- Closes a collet on the bit of a small rotary tool, by finger torque of up to 0.5 N m while the spindle is held.
- All positions count from the spindle's front face.
- Spindle: external M8 x 0.75 right-hand thread, 14.8 mm long from that face.
- Collet: its nose stands 5.9 mm in front of the face. It is 4.2 mm across there and widens at 30 degrees a side to 6 mm.
- Closing the collet takes about 0.3 mm of nut travel; the jaws must then release freely.
- Bit shanks of up to 3.175 mm pass through the front.
- A fixed ring begins 13.6 mm behind the face, and the nut must stay clear of it.
- It spins at up to 18,000 rpm and may be pushed sideways with 30 N.
- Yearly need: 200,000.

Brass C360 cuts fast and runs well on a steel thread, so the nut is turned from bar and tumbled.

Inside, a 30 degree cone matches the collet's nose and starts at a 4.2 mm hole, which passes the shank. Cone and thread are both cut from the rear, so they can run true to each other. The thread begins 2.1 mm ahead of the spindle's face; the 0.3 mm of closing travel can never bottom it. About 7 mm of thread is engaged, more than nine pitches.

Outside, the nut is 10 mm across and 14 mm long, and ends 6 mm short of the fixed ring. A diamond knurl 0.2 mm deep gives the fingers hold: 0.5 N m on 10 mm is a pair of 50 N forces. The front tapers to 6.2 mm so that the user can see the bit's tip. Behind the knurl is a plain 9.3 mm collar.

CAD program (FreeCAD, mm):

```python
"""Chuck nut. X runs back from its own front end; the spindle's front face lies at x = 6.4, before the nut is tightened."""

import FreeCAD as App
import Part
from FreeCAD import Vector
from math import radians, tan

THREAD_D = 8
NUT_L, NUT_D, NUT_TIP_D, NUT_HOLE, NUT_CONE_L, NUT_COLLAR_X, NUT_COLLAR_D = 14, 10, 6.2, 4.2, 4.6, 10.3, 9.3
KNURL_TEETH, KNURL_ROWS, KNURL_DEPTH, NUT_CHAMFER = 30, 7, 0.2, 0.2
NUT_SEAT_X, NUT_CORE_D, NUT_THREAD_X = 0.5, 7.25, 4.3
NOSE_ANGLE = 30

X_AXIS = Vector(1, 0, 0)


def cone_length(large, small, angle):
    return (large - small) / 2 / tan(radians(angle))


seat_end = NUT_SEAT_X + cone_length(NUT_CORE_D, NUT_HOLE, NOSE_ANGLE)
collar = NUT_COLLAR_X + cone_length(NUT_D, NUT_COLLAR_D, 45)
profile = [
    (0, NUT_HOLE / 2), (NUT_SEAT_X, NUT_HOLE / 2), (seat_end, NUT_CORE_D / 2), (NUT_THREAD_X, NUT_CORE_D / 2),
    (NUT_THREAD_X, THREAD_D / 2), (NUT_L, THREAD_D / 2), (NUT_L, NUT_COLLAR_D / 2 - NUT_CHAMFER),
    (NUT_L - NUT_CHAMFER, NUT_COLLAR_D / 2), (collar, NUT_COLLAR_D / 2),
    (NUT_COLLAR_X, NUT_D / 2), (NUT_CONE_L, NUT_D / 2), (0, NUT_TIP_D / 2),
]
wire = Part.makePolygon([Vector(x, y, 0) for x, y in profile + profile[:1]])
part = Part.Face(wire).revolve(Vector(0, 0, 0), X_AXIS, 360)

step = (NUT_COLLAR_X - NUT_CONE_L) / (KNURL_ROWS + 1)
tip = Vector(0, 0, NUT_D / 2 - KNURL_DEPTH)
# The pyramid is drawn 10 % larger from its tip, so that its base stands clear of the nut
rim = [
    tip + Vector(x, y, KNURL_DEPTH) * 1.1
    for x, y in ((0.85 * step, 0), (0, 0.42), (-0.85 * step, 0), (0, -0.42))
]
outlines = [rim] + [[rim[i], tip, rim[(i + 1) % 4]] for i in range(4)]
faces = [Part.Face(Part.makePolygon(points + points[:1])) for points in outlines]
diamond = Part.makeSolid(Part.makeShell(faces))

knurl = [
    diamond.rotated(Vector(0, 0, 0), X_AXIS, 360 * (k + row / 2) / KNURL_TEETH)
    .translated(Vector(NUT_CONE_L + (row + 1) * step, 0, 0))
    for row in range(KNURL_ROWS) for k in range(KNURL_TEETH)
]

result = part.cut(Part.makeCompound(knurl))
Part.show(result)
```
